Three of these pads line the jaws of a small gripper that lifts round moulded parts of 20 to 25 mm diameter, at up to 80 °C, without marking them; 3,000 are needed a year, and a worn one must come off without glue or screws. Each lies on a flat plate 14 mm wide, 18.5 mm tall and 3.5 mm thick, whose face is 17 mm from the gripper's axis when open, and the three pads must then leave a 28 mm circle free. The plate has four 4 mm holes, countersunk 0.4 mm on the pad's side and opening through a 118° cone into 5 mm sockets, 1.7 mm deep from the rear, on a grid 6.8 mm across and 8.5 mm along, centred 8.7 mm above its lower edge. The jaw leans inward up to 12° as it closes and presses with about 9 N at the pad's lower end.

Warm parts with visible surfaces call for a soft, heat-resistant rubber, so the pad is silicone of 55 Shore A, compression moulded in one piece with its fixings.

The face is hollowed to a 14.5 mm radius about the gripper's axis. That leaves 2.5 mm of rubber in the middle and a free circle of 29 mm. A 25 mm part nearly fits the hollow, while a 20 mm part bears along the middle. Fourteen grooves 0.25 mm deep form cross ribs, and both ends are bevelled 0.5 mm, since the leaning jaw brings the lower end to the part first.

Four studs snap through the plate. Their 4.6 mm heads are 15% over the hole, with only a 0.3 mm rim at full diameter to fold back, and they taper to 3 mm to find it. The necks are 0.1 mm short, so they pull the pad flat. At 3.3 mm long the studs stay inside the plate. The mould parts at the pad's back, and the heads strip out of the core.

CAD program (build123d, mm):

```python
"""Pad. x points outward and z up; the origin is on the pad's back at mid-height, 17 from the open gripper's axis and 9 above the plate's lower edge."""

from math import radians, tan
from build123d import *

DRILL_POINT = 118
PADDLE_R, PADDLE_TOP, PADDLE_W, PADDLE_H, PADDLE_T = 20.5, -1.5, 14, 18.5, 3.5
PADDLE_END = PADDLE_TOP - PADDLE_H
STUD_ACROSS, STUD_ALONG, STUD_Z, SOCKET_D = 6.8, 8.5, -11.3, 5
SOCKET_DEPTH = 1.7
PAD_H, PAD_T, PAD_ROUND, PAD_BEVEL = 18, 2.5, 0.6, 0.5
PAD_R, PAD_Z = PADDLE_R - PADDLE_T, PADDLE_END + PAD_H / 2
PAD_HOLLOW = PAD_R - PAD_T
RIB_GROOVES, RIB_PITCH, RIB_GAP, RIB_H = 14, 1.2, 0.6, 0.25
HEAD_D, HEAD_TIP_D, STUD_LEN = 4.6, 3, 3.3
STUD_D, HEAD_RIM, STUD_ROUND = 3.9, 0.3, 0.4  # only the narrow rim, 15% over the hole, has to fold back on the way in
STUD_STRETCH = 0.1  # short necks pull the pad flat


def point_length(d):
    """Length of a twist drill's point."""
    return d / 2 / tan(radians(DRILL_POINT / 2))


def pad_stud():
    """A stud on z = 0: a neck with round roots and a tapered head, whose back fits the socket's cone."""
    cone_tip = PADDLE_T - SOCKET_DEPTH - point_length(SOCKET_D) - STUD_STRETCH
    neck, rim = cone_tip + point_length(STUD_D), cone_tip + point_length(HEAD_D)
    with BuildPart(mode=Mode.PRIVATE) as stud:
        with BuildSketch(Plane.XZ) as section:
            Polygon((0, -STUD_ROUND), (SOCKET_D / 2, -STUD_ROUND), (SOCKET_D / 2, 0), (STUD_D / 2, 0), (STUD_D / 2, neck), (HEAD_D / 2, rim),
                    (HEAD_D / 2, rim + HEAD_RIM), (HEAD_TIP_D / 2, STUD_LEN), (0, STUD_LEN), align=None)
            fillet([section.vertices().sort_by_distance((STUD_D / 2, z, 0))[0] for z in (0, neck)], STUD_ROUND)
        revolve(axis=Axis.Z)
    return stud.part


stud = pad_stud()
with BuildPart() as pad:
    with BuildSketch() as section:
        Rectangle(PAD_R, PADDLE_W, align=(Align.MAX, Align.CENTER))
        with Locations((-PAD_R, 0)):
            Circle(PAD_HOLLOW, mode=Mode.SUBTRACT)
        fillet(section.vertices().group_by(Axis.X)[0], PAD_ROUND)
    extrude(amount=PAD_H / 2, both=True)

    # Grooves between the gripping ribs, and the bevels of both ends
    with BuildSketch(Plane.XZ):
        with Locations((-PAD_R - PAD_HOLLOW, 0)), GridLocations(0, RIB_PITCH, 1, RIB_GROOVES):
            Polygon((-RIB_H, 0), (RIB_H / 2, -0.75 * RIB_GAP), (RIB_H / 2, 0.75 * RIB_GAP), align=None)
        with Locations((-PAD_R - PAD_HOLLOW, 0)), GridLocations(0, PAD_H, 1, 2):
            RegularPolygon(PAD_BEVEL, 4)
    revolve(axis=Axis((-PAD_R, 0, 0), (0, 0, 1)), mode=Mode.SUBTRACT)

    # Studs
    with Locations(Plane.YZ), Locations((0, STUD_Z - PAD_Z)), GridLocations(STUD_ACROSS, STUD_ALONG, 2, 2):
        add(stud)

result = pad.part
```
